- Job: gives a bolted cover a flat, threaded seat round an access opening in the side of an oil-filled transformer tank.
- Datum: centre of the opening, on the wall's outer face.
- Wall: 6 mm steel; opening 265 mm square, corner radius 15. The part is joined to it oil-tight.
- Cover: 8 mm plate on a gasket squeezed to 6.5 mm.
- Bolts: twelve M10 on a square, at ±50 and ±150 mm. Each has 14 mm of thread below a shoulder, which stands 1 mm off the seat when the gasket is fitted and may later be drawn down onto it.
- Load: 56 kPa of oil pressure on the cover, about 0.5 kN a bolt.
- Room: a guard leaves 18 mm for this part's thickness, and 171 mm from the centre each way.
- Outdoors, painted with the tank. 300 a year.

The seat must stay flat, hold threads and never leak through them. I cut it from 16 mm S355 plate by laser and tap it M10; the steel welds readily to the tank.

Thickness follows from the bolts. With the gasket fitted, 13 mm of thread engages. If the bolts are later drawn down to their shoulders, 14 mm does, and 2 mm still remain before the tip meets the wall. The guard's 18 mm limit is kept.

The frame is 335 mm square outside and 265 inside, flush with the wall's opening. That makes a rim 35 mm wide with the bolt line in its middle, and leaves 12.5 mm of land on each side of a 10 mm hole. The holes go right through, which is simple to cut and tap, because the tank wall closes them behind. Welds along both the inner and the outer edge keep oil and rain out of the threads.

The model, in CadQuery:

```python
"""Handhole frame. Welded on inside and outside, so that its threads stay dry."""

import cadquery as cq

HANDHOLE_SIZE = 265
HANDHOLE_RIM = 35
HANDHOLE_T = 16
HANDHOLE_BOLTS = [(a * (HANDHOLE_SIZE + HANDHOLE_RIM) / 6, b * (HANDHOLE_SIZE + HANDHOLE_RIM) / 6) for a in (-3, -1, 1, 3) for b in (-3, -1, 1, 3) if 3 in (abs(a), abs(b))]


def handhole_shape(out, thickness):
    size = HANDHOLE_SIZE + 2 * out
    return (
        cq.Workplane("XY")
        .box(size, size, thickness, centered=(True, True, False))
        .edges("|Z")
        .fillet(15)
    )


thickness = HANDHOLE_T
hole = 10

plate = (
    handhole_shape(HANDHOLE_RIM, thickness)
    .cut(handhole_shape(0, thickness))
    .faces(">Z")
    .workplane(origin=(0, 0, thickness))
    .pushPoints(HANDHOLE_BOLTS)
    .hole(hole)
)

result = plate
```
